Two of these hold the belly plate of a small drone at its distance from the main plate, so I need 3,000 a year.

Measured from the belly plate's top face, the main plate's underside is at 23 mm. An M3x8 screw comes through each plate on the post's axis: the lower one enters 6 mm, the upper one 5.2 mm. Both plates are phenolic laminate with 3.2 mm holes. Battery leads and a coaxial cable pass close by, and one post has them tied to it, so keep it slim and free of sharp edges.

The worst load is a hard landing, 32 N along the axis, which one post may have to take alone. The craft vibrates all the time it flies. Every gram counts.

Length is set by the plates at 23 mm; the diameter is mine to choose. At 5 mm there is 1 mm of wall round an M3 thread and little bulk for the cables to go round. The 32 N landing puts 2.5 MPa on the threaded section and about 4.5 MPa on the laminate under the end face.

I use aluminium 7075-T6, since a thin wall and short threads in a vibrating frame want a strong light alloy. The post is turned from bar, tapped at both ends and anodised.

Each thread is 7.5 mm deep in a 9 mm drilling, so neither screw bottoms before it clamps. That leaves 5 mm solid in the middle. A 0.3 mm chamfer on the outer edges protects the cables.

The part in FreeCAD (millimetres):

```python
"""Bay post."""

import FreeCAD as App
import Part
from FreeCAD import Vector

BAY_H = 23
POST_D, POST_TAP, POST_DRILL = 5, 7.5, 9
CHAMFER = 0.3


def make_bay_post():
    post = Part.makeCylinder(POST_D / 2, BAY_H)
    rims = [e for e in post.Edges if isinstance(e.Curve, Part.Circle)]
    post = post.makeChamfer(CHAMFER, rims)
    for z, inward in ((BAY_H, Vector(0, 0, -1)), (0, Vector(0, 0, 1))):
        post = post.cut(Part.makeCylinder(1.5, POST_TAP, Vector(0, 0, z), inward))
        post = post.cut(Part.makeCylinder(1.25, POST_DRILL, Vector(0, 0, z), inward))
    return post


result = make_bay_post()
Part.show(result)
```
